- A rail cart takes 36 V from its two rails, so each steel wheel must be insulated from the hub inside it. This piece does that in the bore and also centres the wheel.
- Datum: the wheel's middle plane.
- Hub: 125 mm in diameter.
- Wheel: bore 135 mm, 36 mm wide, chamfered 1 mm on one edge.
- Insulating washers, 5 mm thick with a 135.5 mm bore, lie on both sides of the wheel. Steel faces clamp them at 23 mm each side of the datum.
- Load: 37 kN radially, turning at 26 rpm. Bolts carry the torque.
- The wheel must not work loose on the hub.
- Grease, dust and damp.
- 240 a year.

At 36 V almost any plastic insulates; the 37 kN wheel load decides. Over the 125 mm hub and the 35 mm of full wheel bore, the pressure is 37,000 / (125 x 35) = 8.5 MPa, and it goes round with every turn. A soft plastic would creep and let the wheel run out of true. Phenolic laminate is stiff and carries this easily.

It is turned from laminate tube, then parted off and faced. The bore is 124.92 mm and the outside 135.08 mm, so it is pressed on the hub and into the wheel with 0.08 mm on each, and neither joint has any play.

The length is 45.6 mm. That carries the insulation right through both washers, yet leaves 0.2 mm at each end, so the clamping force goes through washers and wheel and never through the sleeve. Chamfers of 0.8 mm lead it into both fits.

The part in CadQuery (millimetres):

```python
"""Insulating sleeve."""

import cadquery as cq

WHEEL_WEB = 36
WHEEL_BORE = 135
INSULATION = 5
HUB_D = 125
PACK = WHEEL_WEB / 2 + INSULATION
PRESS = 0.08

result = (
    cq.Workplane("XY")
    .workplane(offset=-PACK + 0.2)
    .circle((WHEEL_BORE + PRESS) / 2)
    .circle((HUB_D - PRESS) / 2)
    .extrude(2 * (PACK - 0.2))
    .edges("%CIRCLE")
    .chamfer(0.8)
)
```
